A 200 l hydraulic tank stands over its own pump set, and two of these parts close its ends and carry it. Heights are from the base plate. The tank's body is a U of 3 mm sheet, 483 mm wide outside and 1,000 mm long, with its underside at 593 mm and its top edge at 1,015 mm, where a 510 mm wide lid lies on.

The pump's motor lies lengthwise below, on the tank's centre line. Its fan, 280 mm across with its middle at 172 mm, draws air 50 mm from one of the ends. Full, with valves and cooler on the lid, the tank weighs about 400 kg. It turns and stops with the machine; braces along the tank will be welded to one leg of each end, 217 mm from the centre line. Allow for six a year.

End wall and legs can be one plate, which saves separate feet and the welds that would join them under a full tank. It is laser-cut from 6 mm S235 and stays flat.

The plate is 504 mm wide, about 10 mm more than the body on each side, so the U is welded to it with a plain fillet all round. It ends at 1,015 mm, level with the body, and the lid covers its edge.

Below, an opening 364 mm wide and 485 mm high leaves two legs of 70 mm. It clears the 280 mm fan on all sides, so the motor gets its air. Above the opening, about 110 mm of plate remains under the tank and ties the legs together.

Each leg carries about 1 kN on 420 mm², or 2.4 MPa. Along the tank a 6 mm leg is limp, which is what the braces are for; they meet the braced leg at its middle. Both ends are cut alike.

The part in build123d (millimetres):

```python
"""Tank end, seen along the tank: x from its centre line, y up from the foot of the machine's rails. The base plate's top lies at y = SKID_TOP = 1435."""

import math
from build123d import *

TABLE_Z = 1420
SKID_T = 15
SKID_TOP = TABLE_Z + SKID_T
TANK = (1000, 480, 420)
TANK_Z = 2030


def polar(r, angle, centre=(0, 0)):
    return centre[0] + r * math.cos(math.radians(angle)), centre[1] + r * math.sin(math.radians(angle))


def wrapped(points):
    """The face inside a line drawn anticlockwise through corners (x, y) and round circles (x, y, r); a negative r is a hollow."""
    points = [(*p, 0)[:3] for p in points]
    runs = []
    for (x0, y0, r0), (x1, y1, r1) in zip(points, points[1:] + points[:1]):
        way = math.degrees(math.atan2(y1 - y0, x1 - x0) - math.asin((r1 - r0) / math.hypot(x1 - x0, y1 - y0)))
        runs.append((polar(r0, way - 90, (x0, y0)), polar(r1, way - 90, (x1, y1)), way))
    edges = []
    for (x, y, r), before, after in zip(points, runs[-1:] + runs, runs):
        if r:
            turn = (after[2] - before[2]) % 360 - 360 * (r < 0)
            edges.append(Edge.make_three_point_arc(before[1], polar(r, before[2] + turn / 2 - 90, (x, y)), after[0]))
        edges.append(Edge.make_line(after[0], after[1]))
    face = Face(Wire(edges))
    return face if face.normal_at().Z > 0 else -face


def outline(edge, holes=(), windows=()):
    """A flat sketch: its edge (points for wrapped, or a radius), less round holes (x, y, d) and windows."""
    with BuildSketch() as sketch:
        if isinstance(edge, list):
            add(wrapped(edge))
        else:
            Circle(edge)
        cuts = [Face(Wire.make_circle(d / 2, Plane((x, y, 0)))) for x, y, d in holes] + [wrapped(w) for w in windows]
        if cuts:
            add(cuts, mode=Mode.SUBTRACT)
    return sketch.sketch


def plate(t, edge, holes=(), windows=()):
    with BuildPart() as part:
        extrude(outline(edge, holes, windows), t)
    return part.part


half = TANK[1] / 2 + 12
edge = [(-half, SKID_TOP), (-half + 70, SKID_TOP), (-half + 70, TANK_Z - 110), (half - 70, TANK_Z - 110), (half - 70, SKID_TOP), (half, SKID_TOP), (half, TANK_Z + TANK[2]), (-half, TANK_Z + TANK[2])]

result = plate(6, edge)
```
